Underside of a toy's tail, which carries a cannon pod on each side and swings 85° on the body. The upper shell exists; yours closes it and holds the hinge.

Places are (y rearward, z up from the floor), x from the centre plane, tail folded:
- Seam with the upper shell: z 72.5, rising ahead of y 68 to 77.2 at y 58. Pods are centred at x ±34, from y 55.7 to 129.5.
- Upper shell's screw bosses: 4.2 to 4.5 mm across at their ends, z 74.5, at x 0, y 98 and x ±34, y 78 and 117. Screws are 2.3 × 8, from below.
- Axle: 3 mm steel at (116, 56), between body walls 22.4 mm apart.
- Link: 6.8 mm wide, on a knurled 2 × 22 mm steel pin at (120.9, 56.9), which must stay fast in your part.
- The toy's back lies below: z 75.4 at y 57, 70.6 at y 68, falling to 70.4 at y 100. Its fins stand at x 13.1 up to y 82.

A pull on the tail loads pin and axle with 200 N. 200,000 a year.

A thin tray and a strong hinge block have to be one piece, because the pull on the tail enters at the hinge. I mould it in ABS, drawn downward, with side cores for the cross holes.

The floor is 1.2 mm thick and follows the seam up at the front, which keeps it about 0.7 mm above the back. Its middle stays within 12.9 mm of centre beside the fins.

The hinge root is a hollow drum of 8 mm radius with 1.5 mm walls, 22 mm wide between the body's walls. A 7.4 mm slot lets the link in. Solid lands remain where the steel bears. The link's pin is gripped over 2.8 mm on each side, 18 MPa at 200 N; further out the hole is wider, so the pin goes in easily. The axle has 3.5 mm of land on each side, about 9.5 MPa.

Five sockets rise to meet the upper shell's bosses and enclose their ends by 1 mm. That roughly lines up the seam, and the pods' screw heads disappear in wells. The middle screw's well is only 1.8 mm deep, so its 1.9 mm head stands out by 0.1 mm, still 0.8 mm above the back, which has fallen to z 70.4 there.

The model, in build123d:

```python
"""Tail bottom."""

import math
from build123d import *

WALL, SKIN = 1.5, 1.2  # walls that carry, and walls that only cover
DRAFT, FIT_DRAFT = 1.0, 0.55
PIN_GRIP = 0.02
CLEAR_D = 2.6
BOSS_D = 4.6
HEAD_ROOM_D = 5.0
PIN_D = 2.0
TAIL = (116, 56)
TAIL_CRANK = (5, 10)
TAIL_AXLE_D = 3


def polar(centre, radius, angle):
    return centre[0] + radius * math.cos(math.radians(angle)), centre[1] + radius * math.sin(math.radians(angle))


TAIL_PIN = polar(TAIL, *TAIL_CRANK)
ARC = "arc"


def side(u, v, h):
    return Vector(h, u, v)


def plan(u, v, h):
    return Vector(u, v, h)


def front(u, v, h):
    return Vector(u, h, v)


def both_sides(half):
    """A symmetric outline from its half at u >= 0."""
    return half + [(-p[0], *p[1:]) for p in reversed(half) if p[0]]


def oblong(u0, u1, v0, v1, radius=0):
    return [(u, v, radius) for u, v in ((u0, v0), (u1, v0), (u1, v1), (u0, v1))]


def arc_centre(a, m, b):
    p, q = m - a, b - a
    n = p.cross(q)
    return a + (n.cross(p) * q.dot(q) + q.cross(n) * p.dot(p)) / (2 * n.dot(n)), n.normalized()


def stretches(outline, inset=0.0):
    """The lines and arcs of an outline as [start, point on the arc or None], moved inward by inset."""
    out, flat = [], [Vector(p[0], p[1]) for p in outline]
    for k, p in enumerate(outline):
        if p[2:] == (ARC,):
            out[-1][1] = flat[k]
        elif p[2:] and p[2]:
            back, on = (flat[k - 1] - flat[k]).normalized(), (flat[(k + 1) % len(flat)] - flat[k]).normalized()
            half, radius = math.acos(back.dot(on)) / 2, p[2]
            out.append([flat[k] + back * radius / math.tan(half), flat[k] + (back + on).normalized() * radius * (1 / math.sin(half) - 1)])
            out.append([flat[k] + on * radius / math.tan(half), None])
        else:
            out.append([flat[k], None])
    if not inset:
        return out
    up = Vector(0, 0, math.copysign(1, sum(a.cross(b).Z for a, b in zip(flat, flat[1:] + flat[:1]))))
    normals = []
    for (a, m), (b, _) in zip(out, out[1:] + out[:1]):
        centre, axis = arc_centre(a, m, b) if m is not None else (None, None)
        normals.append([up.cross(b - a if m is None else axis.cross(p - centre)).normalized() for p in (a, a if m is None else m, b)])
    return [[a + (normals[k - 1][2] + normals[k][0]) * inset / (1 + normals[k - 1][2].dot(normals[k][0])),
             None if m is None else m + normals[k][1] * inset] for k, (a, m) in enumerate(out)]


def level(view, outline, h, inset=0.0):
    """An outline laid in a view at height h, which may be a function of u and v."""
    spot = lambda p: None if p is None else view(p.X, p.Y, h(p.X, p.Y) if callable(h) else h)
    ring = [(spot(a), spot(m)) for a, m in stretches(outline, inset)]
    return [(a, m, b) for (a, m), (b, _) in zip(ring, ring[1:] + ring[:1])]


def edge(a, m, b):
    return Edge.make_line(a, b) if m is None else Edge.make_three_point_arc(a, m, b)


def poles(a, m, b):
    """A line or arc as three weighted poles."""
    if m is None:
        return [a, (a + b) / 2, b], [1, 1, 1]
    centre, middle = arc_centre(a, m, b)[0], (a + b) / 2
    weight = (middle - centre).length / (a - centre).length
    return [a, centre + (middle - centre) / weight ** 2, b], [1, weight, 1]


def band(low, high):
    """The face between two stretches: a plane, cylinder or cone wherever it can be one."""
    (a, m, b), (c, n, d) = low, high
    if m is None and n is None and abs((b - a).cross(c - a).normalized().dot(d - a)) < 1e-7:
        return Face(Wire.make_polygon([a, b, d, c]))
    if m is not None and n is not None:
        (centre, axis), (other, _) = arc_centre(a, m, b), arc_centre(c, n, d)
        if ((c - a) - (d - b)).length + ((c - a) - (n - m)).length < 1e-7:
            return Face.extrude(edge(a, m, b), c - a)
        if (other - centre).cross(axis).length + abs((a - centre).cross(axis).dot(c - centre)) + abs((b - centre).cross(axis).dot(d - centre)) < 1e-6:
            turn = math.degrees(math.atan2((a - centre).cross(b - centre).dot(axis), (a - centre).dot(b - centre))) % 360
            return Face.revolve(Edge.make_line(a, c), turn, Axis(centre, axis))
    return Face.make_surface_from_curves(edge(*low), edge(*high))


def lofted(*levels, blend=()):
    """A solid through levels. A level whose index is in blend is the corner that a round cuts off between its neighbours."""
    faces, k = [Face(Wire([edge(*s) for s in end])) for end in (levels[0], levels[-1])], 0
    while k < len(levels) - 1:
        if k + 1 in blend:
            for three in zip(*levels[k:k + 3]):
                points, weights = zip(*(poles(*s) for s in three))
                faces.append(Face.make_bezier_surface(list(points), list(weights)))
        else:
            faces += [band(*pair) for pair in zip(levels[k], levels[k + 1])]
        k += 2 if k + 1 in blend else 1
    return Solid(Shell(faces))


def pad(view, outline, h0, h1, draft=DRAFT, bevel=0.0, inset=0.0):
    """An outline drawn from h0 to h1, narrowing by the draft, with a bevel at h1."""
    knee = h1 - math.copysign(bevel, h1 - h0)
    lean = inset + abs(knee - h0) * math.tan(math.radians(draft))
    return lofted(level(view, outline, h0, inset), level(view, outline, knee, lean), *([level(view, outline, h1, lean + bevel)] if bevel else []))


def prism(view, outline, h0=-80, h1=80, inset=0.0):
    return pad(view, outline, h0, h1, draft=0, inset=inset)


def turning(view, at, profile):
    """A round feature at (u, v) from its (diameter, h) steps."""
    origin, axis = view(*at, 0), view(0, 0, 1)
    corners = [(0, profile[0][1]), *profile, (0, profile[-1][1])]
    return Solid.revolve(Face(Wire.make_polygon([view(at[0] + d / 2, at[1], h) for d, h in corners])), 360, Axis(origin, axis))


def post(view, at, d, h0, h1, draft=DRAFT, bevel=0.0):
    """A round boss, peg or hole of diameter d at h0, narrowing by the draft toward h1."""
    knee = h1 - math.copysign(bevel, h1 - h0)
    tip = d - 2 * abs(knee - h0) * math.tan(math.radians(draft))
    return turning(view, at, [(d, h0), (tip, knee), *([(tip - 2 * bevel, h1)] if bevel else [])])


def rod(view, at, d, h0, h1, bevel=0.0):
    return post(view, at, d, h0, h1, 0, bevel)


def hole(view, at, d, h0, h1, lead=0.3):
    """A hole with a lead-in at its mouth h0 and diameter d at h1. A deep one has draft."""
    mouth = d + 2 * (abs(h1 - h0) - lead) * math.tan(math.radians(FIT_DRAFT)) * (abs(h1 - h0) > 3)
    return turning(view, at, [(mouth + 2 * lead, h0), (mouth, h0 + math.copysign(lead, h1 - h0)), (d, h1)])


def join(*solids):
    add(list(solids))


def cut(*solids):
    add(list(solids), mode=Mode.SUBTRACT)


def paired(*solids):
    """Features of the left side, and their mirror images."""
    return [*solids, *(s.mirror(Plane.YZ) for s in solids)]


def under(line, drop=0.0, floor=0):
    """Everything below a line of side places, lowered by drop."""
    return prism(side, [(line[0][0], floor), *[(y, z - drop) for y, z in line], (line[-1][0], floor)])


SEAM_Z, POD_X, POD_FLOOR_Z, TAIL_FLOOR_Z, TAIL_SEAT_Z = 72.5, 34, 67.4, 71.3, 73.1
TAIL_SCREWS = [(0, 98), (POD_X, 78), (-POD_X, 78), (POD_X, 117), (-POD_X, 117)]
ROOT_HALF, ROOT_R, SLOT_HALF = 11, 8, 3.7
NOSE_SEAM = [(50, 77.8), (58, 77.2), (68, SEAM_Z)]


def tiers(x, rows):
    """A block about x through plans (z, y0, y1, half width, corner, and the front corner if it differs)."""
    cornered = lambda y0, y1, half, c, fore=0: [(x + u, v) for u, v in both_sides([(half - (fore or c), y0), (half, y0 + (fore or c) * 1.3), (half, y1 - c), (half - c, y1)])]
    return lofted(*[level(plan, cornered(*row[1:]), row[0]) for row in rows])


def tail_cross_holes():
    return paired(hole(side, TAIL, TAIL_AXLE_D + 0.12, ROOT_HALF, SLOT_HALF - 0.5),
                  turning(side, TAIL_PIN, [(PIN_D + 0.7, ROOT_HALF), (PIN_D + 0.08, ROOT_HALF - 0.3), (PIN_D - PIN_GRIP, SLOT_HALF + 2.8), (PIN_D - PIN_GRIP, SLOT_HALF - 0.5)]))


floor = [(SEAM_Z, 83, 127.8, 10.7, 1.2), (71.4, 83, 127.7, 10.6, 1.2), (POD_FLOOR_Z, 83, 123, 7, 1)]
lip = [(SEAM_Z, 55.7, 85.6, 11.6, 1, 4), (71.2, 55.8, 85.5, 11.5, 1, 4), (POD_FLOOR_Z - 0.3, 60.4, 85, 7.4, 1, 1.6)]
plate = both_sides([(3.6, 51.6), (8.2, 57), (12.4, 67), (12.8, 81), (14.4, 91), (14.4, 124.3)])
root = [(TAIL[0] - ROOT_R - 0.4, SEAM_Z), polar(TAIL, ROOT_R, 181.5), (*polar(TAIL, ROOT_R, 270), ARC), polar(TAIL, ROOT_R - 0.3, 359),
        (TAIL[0] + ROOT_R - 0.2, 63.5), (TAIL[0] + ROOT_R + 0.1, 63.5), (TAIL[0] + ROOT_R + 0.3, SEAM_Z)]  # with a seam across its back
root_room = [(TAIL[0] - ROOT_R + 1.1, 74), polar(TAIL, ROOT_R - WALL, 181.5), (*polar(TAIL, ROOT_R - WALL, 270), ARC), polar(TAIL, ROOT_R - WALL, 359), (TAIL[0] + ROOT_R - 1.2, 74)]
across = lambda half: prism(front, both_sides([(half - 0.25, 47), (half + 0.05, 75)]), 100, 130)
seam = [*NOSE_SEAM, (126, SEAM_Z)]
with BuildPart() as part:
    join(prism(plan, plate, 60, 80) & (under(seam) - under(seam, SEAM_Z - TAIL_FLOOR_Z)), prism(side, root) & across(ROOT_HALF),
         *paired(pad(plan, oblong(12, 26, 89, 107), SEAM_Z, TAIL_FLOOR_Z), tiers(POD_X, floor), tiers(POD_X, lip), tiers(POD_X, [(SEAM_Z, 120, 129.5, 3.8, 0.4), (70.6, 120, 129.2, 3.6, 0.4), (68, 120, 124, 3.4, 0.4)]),
                 tiers(POD_X, [(68, 60.4, 67.6, 6.6, 0.5), (65.8, 62, 66, 5.4, 0.5)]), pad(plan, [(43, 88.4), (47.2, 89.4), (47.2, 110), (43, 111)], SEAM_Z, 70.6, bevel=0.6)))
    pin_lands = paired(pad(plan, oblong(SLOT_HALF - 1, ROOT_HALF + 1, TAIL_PIN[0] - 2.2, 126), 46, TAIL_PIN[1] + 2.6),
                       pad(plan, oblong(ROOT_HALF - 4, ROOT_HALF + 1, TAIL[0] - 3.2, 126), 46, TAIL[1] + 3))  # bear the link's pin and the axle
    cut((prism(side, root_room) & across(ROOT_HALF - WALL)) - pin_lands, prism(side, [(100, 40), (100, 53), (117, 60), (118, 66.8), (130, 66.8), (130, 40)], -SLOT_HALF, SLOT_HALF),
        *paired(tiers(POD_X, [(SEAM_Z + 0.5, 58, 126.4, 9.6, 1, 2.4), (POD_FLOOR_Z + SKIN, 61.4, 122.4, 6.4, 1)]),
                tiers(POD_X, [(SEAM_Z + 0.5, 59, 82.6, 10.6, 1, 2.6), (71.8, 59.2, 82.5, 10.3, 1, 2.4), (POD_FLOOR_Z + 0.9, 62, 82.2, 6.9, 1)])), *tail_cross_holes())
    # Sockets for the top's bosses
    join(*[post(plan, at, 8, TAIL_FLOOR_Z + 0.5 if at[0] == 0 else POD_FLOOR_Z + 0.6, SEAM_Z + 3) for at in TAIL_SCREWS])
    cut(*[s for at in TAIL_SCREWS for s in (post(plan, at, HEAD_ROOM_D + 0.2, 66, TAIL_SEAT_Z), rod(plan, at, CLEAR_D, 70, 76), rod(plan, at, BOSS_D + 0.2, SEAM_Z + 2, 77))])

result = part.part
```
